The wound stator of a drone motor sheds roughly 30 W at continuous load, part of it inward through the thin aluminium seat that it is bonded to. Your part takes heat from the inside of that seat and gives it to air drawn upward through the middle.

With z = 0 at the motor's mounting face: the seat's bore is 55.6 mm and ends at z = 18.5; the stator occupies z 10.5 to 18.5 outside it, with a tooth every 10°. A screen at z = 6.9 is the floor to stand on. A fixed tube, 27 mm outside, runs up the centre. The part is bonded in and carries no load. Free-standing walls thinner than 1 mm cannot be made for us. Damp air; 1,500 a year.

The section is the same all the way up, so this is a slice of extrusion. At 8 mm each, 1,500 slices use 12 m of profile a year plus saw cuts. 6063-T6 extrudes and conducts well; the slice is skimmed outside, parted off and anodised.

The outside is 55.52 mm, leaving 0.08 on the diameter for adhesive. From a wall skimmed down to just under 1 mm, 36 fins point inward, one for each tooth. They are 1 mm thick, the least allowed. Most alternate between tips at radius 16 and 19 mm, because full-length fins everywhere would crowd the air near the centre. The longest still clear the tube by 2.5 mm.

The fins give about 53 cm² against 14 cm² for the bare bore. Standing on the screen, the slice reaches z = 14.9 and overlaps the stator by 4.4 mm; the rest is fed along the seat.

The model, in CadQuery:

```python
"""Heat sink, drawn from its own lower face: z = 0 here is z = 6.9 in the motor."""

from math import hypot
import cadquery as cq

BOND = 0.08  # play on the diameter of a bonded seat
LEAD_IN = 0.3
SEAT_BORE = 55.6
SINK_BORE, LONG_FIN_R, SHORT_FIN_R, CUT_FINS = 53.6, 16, 19, (9, 27)
FIN_T = 1  # the thinnest fin for the extrusion die
SINK_H = 8
FIN_ROOT_R = 0.6
SINK_D = SEAT_BORE - BOND
TEETH = 36
TOOTH_ANGLE = 360 / TEETH


def fin_tip(k):
    return LONG_FIN_R if k % 2 and k not in CUT_FINS else SHORT_FIN_R


def heat_sink():
    """A ring with one fin under each tooth, long and short in turn."""
    sink = cq.Workplane("XY").circle(SINK_D / 2).circle(SINK_BORE / 2).extrude(SINK_H)
    for k in range(TEETH):
        length = SINK_D / 2 - LEAD_IN - fin_tip(k)
        fin = (
            cq.Workplane("XY")
            .center(fin_tip(k) + length / 2, 0)
            .slot2D(length, FIN_T)
            .extrude(SINK_H)
            .rotate((0, 0, 0), (0, 0, 1), k * TOOTH_ANGLE)
        )
        sink = sink.union(fin)
    return (
        sink.edges("|Z")
        .filter(lambda e: abs(2 * hypot(e.Center().x, e.Center().y) - SINK_BORE) < BOND)
        .fillet(FIN_ROOT_R)
    )


result = heat_sink().edges(cq.selectors.RadiusNthSelector(-1)).chamfer(LEAD_IN)
```
